A rack power strip needs a contact that grips one pin of a C20 plug and passes up to 16 A to a common wire. The same piece must serve earth and neutral.

Datum: the seat under the contact, with z toward the plug and the pin's centre at x = y = 0. The pin is 2 mm thick in y and 6 mm wide in x. The contact sits in a moulded pocket from x -3.15 to 6.15 and y ±3, with 18.5 mm of height. A rib over x 4.8 to 6.15, 4.7 mm above the seat, holds it down. The seat is 4 mm thick, with a window from x -3.15 to 3.75 and y -2.1 to 3 that leads to the wire.

Behind the seat a 2.5 mm copper wire runs along y at z -12.85. It lies at x 0.45 for earth and 0.95 for neutral, and is pushed in endways before soldering. A plug has three pins and should need 10 to 60 N in all. Yearly need: 32,000.

Springing and carrying 16 A in one strip points to phosphor bronze, 0.8 mm thick, formed in a progressive die and tinned for soldering.

Two fingers lean in to a throat of 1.2 mm. The 2 mm pin spreads each by 0.4 mm, for an estimated 15 N. At friction of 0.17 to 0.45 that is 5 to 14 N a pin, or 15 to 41 N a plug; a pull test must confirm it. The tips flare by 30° to lead the pin in, and bends have an inside radius of 1.6 mm.

A U-shaped foot, 4.7 mm high, joins the fingers and fits under the rib.

The tail is 6.6 mm wide, which gives 5.3 mm² or 3 A/mm² on the way to the wire. It stands across the wire, so a plain 3.2 mm hole is enough. Centred at x 0.7, midway between the two wire positions, it accepts either, with the wire lying against its edge ready for solder.

CAD program (CadQuery, mm):

```python
"""C19 bus contact."""

import cadquery as cq
from math import cos, radians, sin

start, end = -3, 3.6  # edges of the walls, fingers and tail in x
pin = 6
OUTLET_BACK = 19
CAP_PAD = 2
SEAT = OUTLET_BACK - CAP_PAD  # depth of the seat, where z = 0; EYE_DEPTH counts from the same face
t, r, gap = 0.8, 1.6, 4.1
foot, root, finger, lean, tip, flare = 4.7, 5.7, 8.5, 10.5, 1.8, 30
EYE, EYE_DEPTH, EYE_ASIDE = 2 * r, 29.5, 0.7  # the bus runs through an eye in each tail


def finger_line():
    """The middle line of a contact's wall and finger: foot, root, throat, tip."""
    y, z = (gap + t) / 2, root
    throat = (y - finger * sin(radians(lean)), z + finger * cos(radians(lean)))
    end_point = (throat[0] + tip * sin(radians(flare)), throat[1] + tip * cos(radians(flare)))
    return [(y, 0), (y, z), throat, end_point]


def finger_side(side):
    """One side of the finger's sheet, with sharp bends: 1 for the outside, -1 for the inside."""
    points = []
    for (y, z), before, after in zip(finger_line(), (0, 0, -lean, flare), (0, -lean, flare, flare)):
        angle = radians((before + after) / 2)
        reach = side * t / 2 / cos(radians((after - before) / 2))
        points.append((y + reach * cos(angle), z - reach * sin(angle)))
    return points


def bend(point):
    """Selects the edge across the sheet at a point of the finger's section."""
    return cq.selectors.NearestToPointSelector(((start + end) / 2, *point))


# wall and finger, on both sides
outside, inside = finger_side(1), finger_side(-1)
wall = (
    cq.Workplane("YZ", origin=(start, 0, 0))
    .polyline(outside + inside[::-1])
    .close()
    .extrude(end - start)
    .edges(bend(inside[1]) + bend(outside[2]))
    .fillet(r)
    .edges(bend(outside[1]) + bend(inside[2]))
    .fillet(r + t)
)
contact = wall.union(wall.mirror("XZ"))

# the U-shaped foot that joins the walls
back = end + r + t
u_inside = (
    cq.Workplane("XY", origin=(back - pin, 0, 0))
    .box(pin - t, gap, foot, centered=(False, True, False))
    .edges("|Z and >X")
    .fillet(r)
)
u_section = (
    cq.Workplane("XY", origin=(back - pin, 0, 0))
    .box(pin, gap + 2 * t, foot, centered=(False, True, False))
    .edges("|Z and >X")
    .fillet(r + t)
    .cut(u_inside)
)
contact = contact.union(u_section)

# the tail, which stands across the bus
tail_tip = SEAT - EYE_DEPTH - (EYE / 2 + 1.2)
tail = (
    cq.Workplane("XZ", origin=(0, gap / 2, 0))
    .polyline([(start, 0), (start, tail_tip), (end, tail_tip), (end, 0)])
    .close()
    .moveTo(EYE_ASIDE, SEAT - EYE_DEPTH - 0.1)
    .circle(EYE / 2)
    .extrude(-t)
)

result = contact.union(tail)
```
